An emergency stop button has to sit on the sloping tail of an outdoor tow tractor, and the tail is too thick for it. Design the piece that carries the button.

The tail is 12 mm steel, painted dark grey, with a round 60 mm opening; take the opening's centre as datum. The button has a 22 mm threaded neck with 12 mm of thread, and is held from behind by a nut 28 mm across flats and 6 mm high. The nut is tightened through the opening. People hit the button with the flat of the hand. Rain and road salt reach the outside. On the outside, nothing else stands within 60 mm of the centre. Each tractor has two, which makes 120 a year.

The nut takes 6 of the neck's 12 mm, so the carrier must be thinner than 6 mm. I use 3 mm S235 sheet, which leaves 3 mm of thread to spare and welds to the steel tail.

It is a flat square of 80 mm, laser cut in one pass with its 22.5 mm hole. It laps the 60 mm opening by 10 mm at the middle of each side and by more at the corners, which gives the weld its land. The nut measures 32 mm over its corners, so about 14 mm stays free all round for a socket. The corners have 8 mm radii. Tumbling takes the burr off before the panel is welded on and painted with the tail. Dark grey alone would miss the yellow ground that ISO 13850 asks for behind a red stop button. So the tail is masked round the panel, and the whole 80 mm outside face is painted yellow over the grey before the button goes in.

CAD program (CadQuery, mm):

```python
"""Stop panel."""

import cadquery as cq

STOP_PANEL = (80, 3)  # across and thick; the outside face, z = 0, is painted yellow over the tail's grey

size, t = STOP_PANEL

result = (
    cq.Workplane("XY")
    .box(size, size, t, centered=(True, True, False))
    .edges("|Z")
    .fillet(8)
    .faces(">Z")
    .workplane(origin=(0, 0, 0))
    .hole(22.5)
    .translate((0, 0, -t))
)
```
